A drawout breaker connects to its cell through plug-in contacts. Design the sprung half, which rides on the breaker.

- It carries 800 A, and fault peaks of about 45 kA.
- Datum: its seat on the breaker, y = 0, facing rearward. The seat is either a flat 16 mm wide and 60 mm high or a round boss of 30 mm. One central M10 screw holds it.
- It closes on a fixed copper blade, 10 mm thick and 60 mm high, with 3 mm chamfers. Connected, the blade's nose stands at y = 55.
- It enters through a port 36 mm wide and 68 mm high, whose face is at y = 47. An insulating plate ends the space at y = 98.
- Sliding along the blade may take at most 150 N; entering it, 400 N for a moment.
- It must keep its grip when warm, for years.
- Quantity: 6000 a year.

Spring and conductor are one piece here, so the material is CuCr1Zr, which stays springy when warm, where plain copper would relax. At 6000 a year a progressive die pays for itself: 3 mm strip is blanked, slit and bent into a lyre, then silver plated.

Four 3 mm slits make five pairs of fingers, each 9.6 mm wide, so that each finds its own contact point. Ten fingers carry 800/288 = 2.8 A/mm².

They touch the blade at y = 80, 25 mm behind its nose. Each is bent 1.7° further than it sits, 2.3 mm at the blade. Over 79 mm that gives 3 × 130,000 × 21.6 × 2.3/79³, or about 40 N. Ten fingers at a friction of 0.3 slide with some 120 N. On entry the mouth's 27° slope raises that to at most 400 × (0.51 + 0.3)/(1 − 0.15) = 380 N.

Current runs the same way in both rows, so a fault draws them together on the blade. The flared mouth ends near y = 92 and is 27 mm wide, inside the port.

The model, in OpenSCAD:

```openscad
// Finger cluster. A lyre of five pairs of fingers that close on the stab; its back is y = 0.

$fn = 96;

CLEAR_10 = 11;
STAB_T = 10;
STAB_H = 60;
CLUSTER_T = 3;
CLUSTER_L = 80;
CLUSTER_FINGERS = 5;
CLUSTER_SLIT = 3;

eps = 0.01;

function polar(centre, radius, angle) = centre + radius * [cos(angle), sin(angle)];

function bearing(a, b) = atan2(b.y - a.y, b.x - a.x);

function reverse(points) = [for (i = [len(points) - 1 : -1 : 0]) points[i]];

// The right half of an outline, led by its mirror image.
function both_sides(points) = concat([for (p = reverse(points)) [-p.x, p.y]], points);

// One face of the sheet: hand is 1 for the left of the centre line, -1 for the right.
function sheet_side(points, t, radius, hand) =
    let (last = len(points) - 1)
    concat(
        [polar(points[0], t / 2, bearing(points[0], points[1]) + 90 * hand)],
        [for (i = [1 : last - 1])
            let (
                before = bearing(points[i - 1], points[i]),
                after = bearing(points[i], points[i + 1]),
                turn = (after - before + 540) % 360 - 180,
                way = sign(turn),
                centre = polar(points[i], (radius + t / 2) / cos(turn / 2), before + turn / 2 + 90 * way),
                r = radius + (hand == way ? 0 : t),
                steps = ceil(abs(turn) * $fn / 360)
            )
            for (k = [0 : steps]) polar(centre, r, before - 90 * way + turn * k / steps)],
        [polar(points[last], t / 2, bearing(points[last - 1], points[last]) + 90 * hand)]
    );

// The section of sheet of thickness t, bent along this centre line; the inside radius is t.
module folded(points, t) {
    polygon(concat(sheet_side(points, t, t, 1), reverse(sheet_side(points, t, t, -1))));
}

t = CLUSTER_T;
pitch = (STAB_H + CLUSTER_SLIT) / CLUSTER_FINGERS;
half = [[14.5, t / 2], [STAB_T / 2 + 1.36, CLUSTER_L], [12, CLUSTER_L + 11]];

finger = bearing(half[0], half[1]);
root = polar(half[0], 10.5, finger);
mouth = [polar(root, -t, finger - 90), polar(root, t, finger - 90), [20, CLUSTER_L + 18]];

difference() {
    linear_extrude(height = STAB_H, center = true)
        folded(both_sides(half), t);

    // Slits between the fingers
    for (k = [0 : CLUSTER_FINGERS - 2])
        translate([0, 0, (k + 1 - CLUSTER_FINGERS / 2) * pitch])
            linear_extrude(height = CLUSTER_SLIT, center = true)
                polygon(both_sides(mouth));

    // Bolt hole in the back
    translate([0, -eps, 0])
        rotate([-90, 0, 0])
            cylinder(d = CLEAR_10, h = t + 2 * eps);
}
```
